A soft-serve freezer keeps liquid mix in an open hopper. Its cover also carries the stirrer's drive and is lifted off each day for washing.

Datum: the centre of the hopper's mouth, 213 (x) x 324 mm (y), in a flat top 303 wide.
- M5 studs, 30 high, stand at x = ±123, y = -60. They also hold the feet, 1.5 thick, of a drive bridge, under hand nuts 11.5 high.
- The stirrer's shaft passes at (0, -60) in a grommet made for a 12 mm hole.
- A filling cap with a 63.4 mm plug sits at (0, -124).
- A probe and a spray nozzle, both with 12 mm bodies, hang at (70, 120) and (0, 95).
- The drive weighs 0.4 kg and gives up to 1.8 N m.
- Food contact, at about 3 °C, with daily detergent.
- Condensation and drips from outside must not run in.
- 200 a year.

This is a shallow tray turned upside down, laser cut from 1.5 mm 304 and folded on all four sides. Stainless sheet takes daily detergent and food contact without a coating.

It measures 280 x 346 mm, so its skirt stands 33 mm outside the mouth at the sides and 11 mm at the ends, and drips run down outside. The skirt is 16 mm deep and stiffens the thin top. On a 30 mm stud that leaves 14 mm, enough for the bridge's foot and the hand nut.

The two 7 mm stud holes lie outside the mouth, so neither stud hangs over the mix. They also take the stirrer's reaction: 1.8 N m over 246 mm is only 7 N a stud.

The other openings match what drops in: 12 mm for the grommet, 64 mm for the cap and 12.5 mm for probe and nozzle. Filling through the cap means the lid comes off only for washing.

Cap, probe and nozzle only rest in their holes. If these were flush with the flat top, water that stands there could creep under the loose rims into the mix. So each of the three has a collar welded round it, 5 mm high with a 1 mm wall, and ground smooth inside and out. The collars measure 66, 14.5 and 14.5 mm outside, and the rims of 76, 16 and 20 mm overhang them.

The nozzle's designer is asked for a body 5 mm longer. With the present one, the collar would lift the jets from 6 mm to 1 mm below the mouth's edge, and water would spray over the flat top and out under the skirt.

The folds leave a hole about 2 mm wide inside the skirt at each corner, which would let drips in under the lid and hold soil. All four corners are therefore welded shut and ground smooth.

The model, in build123d:

```python
"""Hopper lid, right way up. The origin lies on its upper face, 16 mm above the centre of the hopper's mouth; HOPPER_Y, AGITATOR_Y and FILL_Y are measured from the machine's front."""

import math
from build123d import *

SKIN = 1.52
PLATE = 3.04
HEAVY = 4.76
BEND = {SKIN: 2, PLATE: 4, HEAVY: 6}  # inside bend radius of each gauge
STUD_HOLE = 7
HOPPER_Y = (275, 605)
AGITATOR_Y = 380
LID_W = 280
LID_STUDS = (-123, 123)
FILL_Y = 316
FILL_D = 64


def block(x0, x1, y0, y1, z0, z1, mode=Mode.ADD):
    """A rectangular pad or pocket between its faces."""
    with Locations((x0, y0, z0)):
        Box(x1 - x0, y1 - y0, z1 - z0, align=Align.MIN, mode=mode)


def boss(d, z0, z1, at=((0, 0),), on=Plane.XY, mode=Mode.ADD):
    """Round bosses from z0 to z1 over a plane."""
    with Locations(*[on.location * Pos(x, y, (z0 + z1) / 2) for x, y in at]):
        Cylinder(d / 2, abs(z1 - z0), mode=mode)


def drill(d, at=((0, 0),), on=Plane.XY, depth=None):
    """Holes into the face that lies on a plane; without a depth, through 30 of metal on each side of it."""
    boss(d, -(depth or 30), 0 if depth else 30, at, on, Mode.SUBTRACT)


def fold(a, b, t, *legs, shut=(False, False), angle=90, r=None):
    """Folds flanges on the edge a to b of a web that lies under z = 0, left of the edge. Legs are outside sizes; a negative one folds up. A shut end closes a box corner."""
    r = r or BEND[t]
    back = (r + t) * math.tan(math.radians(angle / 2))
    frame, length = Plane((*b, 0), Vector(a) - Vector(b), (0, 0, 1)).location, math.dist(a, b)
    x0, x1 = shut[1] * 1, length - shut[0] * 1
    for k, leg in enumerate(legs):
        pivot, turn = (-t - r, -angle) if leg > 0 else (r, angle)
        edge = Face(Wire.make_polygon([(x0, 0, 0), (x1, 0, 0), (x1, 0, -t), (x0, 0, -t)]))
        add(Solid.revolve(edge, angle, Axis((0, 0, pivot), (turn, 0, 0))).moved(frame))
        frame = frame * Pos(0, 0, pivot) * Rot(turn, 0, 0) * Pos(0, 0, -pivot)
        run = abs(leg) - back * (1 + (k < len(legs) - 1))
        ears = [(r + 0.8) * end * (k == 0) for end in shut]
        add(Solid.make_box(x1 - x0 + sum(ears), run, t).moved(frame * Pos(x0 - ears[1], 0, -t)))
        frame = frame * Pos(0, run, 0)


def tray(x0, x1, y0, y1, t, left=(), right=(), low=(), high=(), r=None):
    """A web under z = 0 with flanges on the sides named, to outside sizes."""
    k = t + (r or BEND[t])
    x0, x1, y0, y1 = x0 + k * bool(left), x1 - k * bool(right), y0 + k * bool(low), y1 - k * bool(high)
    block(x0, x1, y0, y1, -t, 0)
    corners, sides = [(x0, y0), (x1, y0), (x1, y1), (x0, y1)], [low, right, high, left]
    for i, legs in enumerate(sides):
        if legs:
            fold(corners[i], corners[(i + 1) % 4], t, *legs, shut=(bool(sides[i - 1]), bool(sides[(i + 1) % 4])), r=r)


HOPPER_L = HOPPER_Y[1] - HOPPER_Y[0]
HOPPER_MID = sum(HOPPER_Y) / 2
LID_H, PROBE_AT, HOSE_AT, LID_HOLE, AGITATOR_HOLE = 16, (70, 120), (0, 95), 12.5, 12
COLLAR_H, COLLAR_WALL = 5, 1  # keep standing water out of the holes for cap, probe and nozzle

with BuildPart() as part:
    tray(-LID_W / 2, LID_W / 2, -HOPPER_L / 2 - 8, HOPPER_L / 2 + 8, SKIN, *[(LID_H,)] * 4)  # drawn as folded; its four corners are welded shut and ground smooth
    boss(FILL_D + 2 * COLLAR_WALL, 0, COLLAR_H, [(0, FILL_Y - HOPPER_MID)])  # welded collars, bored with their holes below
    boss(LID_HOLE + 2 * COLLAR_WALL, 0, COLLAR_H, [PROBE_AT, HOSE_AT])
    drill(AGITATOR_HOLE, [(0, AGITATOR_Y - HOPPER_MID)])
    drill(STUD_HOLE, [(x, AGITATOR_Y - HOPPER_MID) for x in LID_STUDS])
    drill(FILL_D, [(0, FILL_Y - HOPPER_MID)])
    drill(LID_HOLE, [PROBE_AT, HOSE_AT])  # probe and spray nozzle

result = part.part
```
